This connector brings three 220 V phases, earth and a 24 V brake supply into an IP67 motor, 50,000 a year. From the centre of its seat, four 1.2 mm pins stand 3.3 mm apart at y = -1.2 mm and two 1 mm pins at x = -3.3 and 0, y = 3.6 mm, each with a collar 0.8 to 1.2 mm up and a tail for a soldered lead 2.5 mm down. The seat is a raised pad of 26.3x17.7 mm, 1.1 mm high, with four M2 threads at 22.6x14.1 mm and a round-ended 22.4x13.2 mm window, whose rebate, 1.4 mm wide and 0.95 mm deep, holds a 1.3 mm high gasket. On a ledge in the window, 2.5 mm down, an M3 earth screw stands at x = -8.1, y = 0.9 mm; its domed head, 5.7 mm wide, ends 0.25 mm below the seat. The keyed plug needs a room of 13.1x10.3 mm and is held by two M2 screws 23 mm apart.

Mains voltage so close to a 24 V circuit calls for a flame-retardant plastic, so I take PBT-GF30 V0 and mould it round the pins. Their collars lie in the middle of the 2 mm floor, so plugging can't push them out.

Below the floor, a comb of 1 mm walls, 3.8 mm deep, gives each soldered phase a channel of its own and shuts off the brake's pins. A lower comb does the same on the plug's side. One rib in the shroud keys the plug.

The flange, 28.4 x 19.8 mm, presses the gasket from 1.3 to 0.95 mm, and a rim reaching 0.7 mm into the window keeps it in its rebate. The rim is only 0.6 mm thick, because at 0.9 mm its inner edge would just touch the earth screw's head, and the socket can shift 0.15 mm in its 2.3 mm screw holes. The thinner rim leaves a sideways gap of 0.29 mm, of which 0.14 mm remains after the full shift. A skirt 0.9 mm deep goes round the raised pad and shields the joint from direct spray. The plug's screws go into brass inserts in two bosses, because threads in the plastic would wear with repeated plugging.

The part in CadQuery (millimetres):

```python
"""Power socket."""

import math
import cadquery as cq

SOCKET_EDGE = 0.3
POWER_FLANGE, POWER_SCREWS, POWER_SHROUD, POWER_BOSS_H, POWER_INSERTS = (28.4, 19.8, 1.9), (22.6, 14.1), (15.2, 12.4, 6.3), 3.5, 23
POWER_PIN_D, POWER_PITCH, POWER_ROW, BRAKE_ROW = 1.2, 3.3, -1.2, 3.6
WINDOW = (22.4, 13.2)
SKIRT_T = 0.85
SKIRT_H = 0.9
BARRIER_T, BARRIER_H, COMB_H, CHANNEL_END = 1, 3.8, 1.6, -3.6
SIGNAL_PIN_D = 1
SOCKET_PLUG, SOCKET_FLOOR, PIN_TAIL, PIN_TIP, PIN_COLLAR = 0.7, 2, 2.5, 5.8, (0.8, 1.2)


def corners_of(pitch):
    return [(i * pitch[0] / 2, j * pitch[1] / 2) for i, j in ((1, 1), (-1, 1), (-1, -1), (1, -1))]


POWER_PINS = [(POWER_PITCH * (1.5 - k), POWER_ROW) for k in range(4)]  # V, U, W, earth
BRAKE_PINS = [(-POWER_PITCH, BRAKE_ROW), (0, BRAKE_ROW)]


def rounded(size, radius, at=(0, 0, 0), grow=0):
    sketch = cq.Sketch().rect(size[0] + 2 * grow, size[1] + 2 * grow).vertices().fillet(radius + grow)
    return cq.Workplane("XY", origin=at).placeSketch(sketch)


def window_outline(grow=0):
    """The round-ended window under the power socket."""
    return cq.Workplane("XY").slot2D(WINDOW[0] + 2 * grow, WINDOW[1] + 2 * grow)


def skirt_room():
    return rounded(POWER_FLANGE, 2.5, (0, 0, -SKIRT_H), -SKIRT_T).extrude(SKIRT_H, taper=2)


def comb_outline(teeth, inset=0):
    """A wall between the two rows of pins, with a tooth between each two power pins; a fourth tooth stands beyond V."""
    middle, first = (POWER_ROW + BRAKE_ROW) / 2, POWER_PINS[-1][0] + POWER_PITCH / 2
    half, end = BARRIER_T / 2 - inset, CHANNEL_END + inset
    edge = []
    for k in range(teeth):
        x = first + k * POWER_PITCH
        edge += [(x - half, middle - half), (x - half, end), (x + half, end), (x + half, middle - half)]
    last = first + (teeth - 1) * POWER_PITCH
    return [(last + half, middle + half), (first - half, middle + half)] + edge[1:-1]


def contact_profile(d):
    """Solder tail (below the socket's seat, z = 0), the collar that anchors it in the socket's floor, and pin."""
    r, (low, high) = d / 2, PIN_COLLAR
    return [(0, -PIN_TAIL), (r, -PIN_TAIL), (r, low), (r + 0.2, low), (r + 0.2, high), (r, high), (r, PIN_TIP - 0.4), (r - 0.25, PIN_TIP), (0, PIN_TIP)]


def make_contact(d):
    return cq.Workplane("XZ").polyline(contact_profile(d)).close().revolve(360, (0, 0, 0), (0, 1, 0))


def contacts(d, places):
    """The pins as they stand in a socket, which is moulded round them."""
    return [make_contact(d).translate((x, y, 0)) for x, y in places]


thick, top = POWER_FLANGE[2], POWER_SHROUD[2]
inserts = [(side * POWER_INSERTS / 2, 0) for side in (-1, 1)]

socket = (
    rounded(POWER_FLANGE, 2.5, (0, 0, -SKIRT_H)).extrude(thick + SKIRT_H, taper=1)
    .cut(skirt_room())
    .union(rounded(POWER_SHROUD, 1.6, (0, 0, thick)).extrude(top - thick, taper=1))
)
socket = socket.edges().filter(lambda edge: abs(edge.Center().z - thick) < 0.001).fillet(SOCKET_EDGE)
socket = socket.faces(">Z").edges().fillet(SOCKET_EDGE)
for x, y in inserts:
    boss = rounded((4.8, 4.8), 0.6, (x, y, thick - SOCKET_EDGE))
    socket = socket.union(boss.extrude(POWER_BOSS_H - thick + SOCKET_EDGE, taper=1))

# the plug's room, keyed by a rib
rib = rounded((1.2, 3), 0.4, (POWER_PITCH, POWER_SHROUD[1] / 2 - 1, top)).extrude(SOCKET_FLOOR - top, taper=-0.6)
room = rounded(POWER_SHROUD, 1.6, (0, 0, top), -1.05).extrude(SOCKET_FLOOR - top, taper=0.6)
socket = socket.cut(room.cut(rib))

rim = window_outline(-0.15).extrude(-SOCKET_PLUG, taper=5)  # a rim that keeps the gasket in its rebate
rim = rim.cut(window_outline(-0.75).extrude(-SOCKET_PLUG, taper=-5))  # thin enough to clear the earth screw's head
socket = socket.union(rim)

barrier = (
    cq.Workplane("XY")
    .polyline(comb_outline(len(POWER_PINS))).close()
    .workplane(offset=-BARRIER_H)
    .polyline(comb_outline(len(POWER_PINS), BARRIER_H * math.tan(math.radians(1)))).close()
    .loft(ruled=True)
)
comb = (
    cq.Workplane("XY", origin=(0, 0, SOCKET_FLOOR))
    .polyline(comb_outline(len(POWER_PINS) - 1)).close()
    .extrude(COMB_H, taper=2)
)
socket = socket.union(barrier).union(comb)

socket = socket.copyWorkplane(cq.Workplane("XY", origin=(0, 0, top))).pushPoints(corners_of(POWER_SCREWS)).hole(2 * 1.15)
socket = socket.copyWorkplane(cq.Workplane("XY", origin=(0, 0, POWER_BOSS_H))).pushPoints(inserts).hole(2 * 1.5, 2.6)
for pin in contacts(POWER_PIN_D, POWER_PINS) + contacts(SIGNAL_PIN_D, BRAKE_PINS):
    socket = socket.cut(pin)

result = socket
```
